A squeeze of a pipe cutter's lever reaches the blade through this one part. It rocks on a 5.4 mm pin in the lever and pushes on the blade's teeth.

Datum: the pin's axis, and the blade's middle plane.
- The lever leaves 16 mm between its walls.
- The blade is 2.5 mm thick. Its tooth seats are round, 1.1 mm in radius and 2.1 mm deep, with their centres 29.6 mm from the pin.
- Push: up to 3.0 kN.
- A coil spring sits on the pin in the middle, 10.6 mm long and 11 mm across. Its hooked end presses this part toward the teeth, 14 mm from the pin.
- A 3 mm rivet in the lever, 8.5 mm from the pin and 147° round from the nose, must lift it off the teeth when the lever is pulled open.
- Grease and dust; 50,000 a year.

The spring takes the middle of the pin, so the part must straddle it and still push in the centre. A U folded from 2 mm tool steel O1 does both: two legs with 5.6 mm eyes, and a bridge that carries the nose. It is 15.3 mm wide outside, with 0.35 mm a side in the lever, and 11.3 mm inside for the 10.6 mm spring.

The nose is a tongue of the bridge, coined to a radius of 1 mm as the part is folded, so it needs no grinding. It rocks in the 1.1 mm seat with a broad contact. The tongue is 5.3 mm wide and covers the whole blade.

The bridge is turned so that 79% of the push runs in its own plane, where it is 10.8 mm deep rather than 2 mm thick.

Behind the pin each leg ends in a horn, which the rivet catches to lift the nose. The part is hardened and tempered after folding, then blackened.

The model, in CadQuery:

```python
"""Drive pawl. Two legs on the pin (along y), and the bridge between them, whose nose rocks in the seat of a tooth."""

import cadquery as cq

DRIVE_T = 2
DRIVE_W = 15.3
DRIVE_BEND = 3
DRIVE_DROP = 19.2
DRIVE_REAR = 12
DRIVE_FRONT = 22.8
DRIVE_NOSE = 23.2
DRIVE_LEG = [(4.2, 5.5, 5.5), (-9.1, 7.3, 1.5), (-9.6, 3.6, 1.2), (-5.4, 2.6, 0.8), (-6.4, -2.9, 5)]
NOSE_R, EYE_D = DRIVE_T / 2, 5.6
DRIVE_FOOT, DRIVE_FLAT, NOSE_Z = DRIVE_T + DRIVE_BEND - DRIVE_DROP, DRIVE_W / 2 - DRIVE_T - DRIVE_BEND, NOSE_R - DRIVE_DROP

bridge = (
    cq.Workplane("YZ", origin=(DRIVE_REAR, 0, 0))
    .moveTo(-DRIVE_FLAT, -DRIVE_DROP)
    .lineTo(DRIVE_FLAT, -DRIVE_DROP)
    .radiusArc((DRIVE_W / 2, DRIVE_FOOT), -(DRIVE_BEND + DRIVE_T))
    .lineTo(DRIVE_W / 2 - DRIVE_T, DRIVE_FOOT)
    .radiusArc((DRIVE_FLAT, DRIVE_T - DRIVE_DROP), DRIVE_BEND)
    .lineTo(-DRIVE_FLAT, DRIVE_T - DRIVE_DROP)
    .radiusArc((DRIVE_T - DRIVE_W / 2, DRIVE_FOOT), DRIVE_BEND)
    .lineTo(-DRIVE_W / 2, DRIVE_FOOT)
    .radiusArc((-DRIVE_FLAT, -DRIVE_DROP), -(DRIVE_BEND + DRIVE_T))
    .close()
    .extrude(DRIVE_FRONT - DRIVE_REAR)
)

leg = (
    cq.Workplane("XZ", origin=(0, DRIVE_T - DRIVE_W / 2, 0))
    .polyline([(DRIVE_FRONT, DRIVE_FOOT), *[c[:2] for c in DRIVE_LEG], (DRIVE_REAR, DRIVE_FOOT)])
    .close()
    .moveTo(0, 0)
    .circle(EYE_D / 2)
    .extrude(DRIVE_T)
)
for x, z, r in DRIVE_LEG:
    corner = cq.selectors.NearestToPointSelector((x, (DRIVE_T - DRIVE_W) / 2, z))
    leg = leg.edges("|Y").edges(corner).fillet(r)

nose = (
    cq.Workplane("XZ")
    .center(DRIVE_NOSE - DRIVE_T / 2, NOSE_Z)
    .slot2D(2 * DRIVE_T, DRIVE_T)
    .extrude(DRIVE_FLAT, both=True)
)

result = bridge.union(leg).union(leg.mirror("XZ")).union(nose)
```
